Each arm of a small fighting robot ends in a fixed claw, held by two side plates. This is one side plate; four are needed a year.

Datum: elbow centre, x toward the claw, z from the arm's middle plane.
- The upper arm's two links have inner faces 37 mm apart, and the side plates fit between them. Two M3 screws per side, at x ±7, hold the elbow rigid. Stock M3 standoffs come in whole millimetres.
- The claw's flat palm seats at x = 91, square to the arm. On this plate's side it has two M2 holes, 5.5 mm from the middle plane and 4.5 mm above and below the axis.
- The claw's tip, 80 mm beyond the palm, can be pushed up or down with 4.3 N before the shoulder servo stalls.
- Keep it light: the shoulder servo is a small one.

One bend does the job of a separate wrist block. The plate's end turns inward as a flange whose outer face lies at x = 91, and the claw screws straight to it. The flange stops 2.5 mm short of the middle plane, so the opposite plate's flange has room.

I use 1.5 mm 5052-H32, laser cut, because it takes this bend. Two plates of 1.5 mm leave 34 mm between them, a stock standoff length.

The load is small. At the first opening the pair carries 4.3 x 147 = 630 N mm, less than 3 MPa in a plate 25 mm high. So I can cut away a lot: three 16 mm holes along the arm, with the outline swelling round the first two to leave a 4.5 mm rim above and below. At the elbow there are two M3 clearance holes and a 6 mm hole between them.

The part in CadQuery (millimetres):

```python
"""Forearm. A chain of rings whose end is bent inward to carry the claw.

Here z = 0 is the plate's inner face, 17 mm out from the arm's middle plane, and z points outward.
"""

import math

import cadquery as cq

THIN = 1.5
M2_CLEAR = 2.4
M3_CLEAR = 3.4
HORN_FACE = 18.5
LINK_IN = HORN_FACE
FOREARM = 91
ELBOW_PITCH = 14
FOREARM_WIDTH = 25
CLAW_SCREWS = [(v, w) for v in (-4.5, 4.5) for w in (-5.5, 5.5)]

end, half, inner = FOREARM - 2 * THIN, FOREARM_WIDTH / 2, LINK_IN - 2 * THIN
rings = [(x, 0) for x in (24, 48, 72)]

# The flat side: discs joined by a bar that widens toward the bend
side = (
    cq.Workplane("XY")
    .polyline([
        (0, -half + 3),
        (rings[2][0] - 14, -half + 3),
        (rings[2][0] - 6, -half),
        (end, -half),
        (end, half),
        (rings[2][0] - 6, half),
        (rings[2][0] - 14, half - 3),
        (0, half - 3),
    ])
    .close()
    .extrude(THIN)
)
for x, y in [(0, 0), rings[0], rings[1]]:
    side = side.union(cq.Workplane("XY", origin=(x, y, 0)).circle(half).extrude(THIN))

side = side.edges("|Z").filter(lambda e: e.Center().x < end - 1).fillet(3)
side = (
    side.pushPoints([(0, 0)]).circle(6 / 2).cutBlind(THIN)
    .pushPoints([(-ELBOW_PITCH / 2, 0), (ELBOW_PITCH / 2, 0)]).circle(M3_CLEAR / 2).cutBlind(THIN)
    .pushPoints(rings).circle(16 / 2).cutBlind(THIN)
)

# The bend and its flange, drawn in profile
tip = -THIN - (inner - 2.5)
diagonal = math.sqrt(0.5)
flange = (
    cq.Workplane("XZ")
    .moveTo(end, 0)
    .lineTo(end, THIN)
    .threePointArc((end + 2 * THIN * diagonal, -THIN + 2 * THIN * diagonal), (FOREARM, -THIN))
    .lineTo(FOREARM, tip)
    .lineTo(FOREARM - THIN, tip)
    .lineTo(FOREARM - THIN, -THIN)
    .threePointArc((end + THIN * diagonal, -THIN + THIN * diagonal), (end, 0))
    .close()
    .extrude(half, both=True)
    .edges("|X")
    .fillet(2)
)
claw_holes = (
    cq.Workplane("YZ", origin=(FOREARM - THIN, 0, 0))
    .pushPoints([(v, -THIN - (inner - w)) for v, w in CLAW_SCREWS if w > 0])
    .circle(M2_CLEAR / 2)
    .extrude(THIN)
)

forearm = side.union(flange.cut(claw_holes))

result = forearm
```
